- Holds a reed switch inside a vehicle's pressure tube, where a magnet outside the wall closes it.
- Reed: 6 mm in diameter, 26 mm long, its lead at one end. Its middle must stand 30 mm from the face of a tray disc, with its axis square to that face and 78.6 mm from the tube's axis.
- Tube bore: 168 mm. The tray slides in past it.
- Disc: 6 mm acetal, two 2.3 mm pilot holes 36 mm apart, 4.5 mm inboard of the reed's axis, for 2.9 mm pan-head tapping screws.
- The magnet gives 48 ampere-turns at that spot; the reed closes at 10 to 15.
- Nothing magnetic near the reed.
- Dry, some vibration. 40 a year.

The reed's position decides whether the vehicle arms, so the holder sets it by a shoulder and leaves nothing to adjust. A tube 43 mm tall takes the reed in a 6.4 mm bore, 26 mm deep. The reed's middle then stands 43 - 13 = 30 mm from the disc. It is glued in, with its lead leaving at the open end.

The wall is only 1 mm thick, so the outside is 8.4 mm and clears the pressure tube by about 1.2 mm as the tray slides. That leaves no room for a brace on the outer side. A 3 mm rib runs down the inner side instead, to a foot 3 mm thick with holes for the two screws.

PA12 is non-magnetic, and sintering builds the thin tube, rib and foot together.

CAD program (build123d, mm):

```python
"""Reed holder. Stands on a tray disc, x outward; the reed goes in to a shoulder."""

from build123d import *

PLAY = 0.2
KEY_X = (137, 332)
DISC_T = 6
DISC_X0 = 62
BAY_L = 107
DISC_X = [DISC_X0 + k * (DISC_T + BAY_L) for k in range(4)]
REED_D = 6
REED_L = 26
REED_OFFSET = 8
HOLDER_L = DISC_X[1] - KEY_X[0] - REED_OFFSET + REED_L / 2  # the reed's middle stands 30 from the disc
HOLDER_FOOT_T, HOLDER_PITCH, HOLDER_IN = 3, 36, 4.5
UP, DOWN = (Align.CENTER, Align.CENTER, Align.MIN), (Align.CENTER, Align.CENTER, Align.MAX)
CUT = Mode.SUBTRACT


def holes(places, d, depth, above=0):
    """Plain holes, down each place's z."""
    with Locations(*[at * Pos(0, 0, above) for at in places]):
        Cylinder(d / 2, depth + above, align=DOWN, mode=CUT)


HOLDER_SCREWS = [Pos(-HOLDER_IN, s * HOLDER_PITCH / 2, HOLDER_FOOT_T) for s in (-1, 1)]

r = REED_D / 2 + PLAY
with BuildPart() as holder:
    with BuildSketch():
        with Locations((-HOLDER_IN, 0)):
            SlotCenterToCenter(HOLDER_PITCH, 9, rotation=90)
    extrude(amount=HOLDER_FOOT_T)
    Cylinder(r + 1, HOLDER_L, align=UP)
    with BuildSketch(Plane.XZ):  # rib
        Polygon((-r, 0), (-r, HOLDER_L - 4), (-r - 1.5, HOLDER_L - 4), (-HOLDER_IN - 3, HOLDER_FOOT_T), (-HOLDER_IN - 3, 0), align=None)
    extrude(amount=1.5, both=True)
    holes([Pos(0, 0, HOLDER_L)], 2 * r, REED_L)
    Hole(r - 1)
    holes(HOLDER_SCREWS, 3.4, HOLDER_FOOT_T)

result = holder.part
```
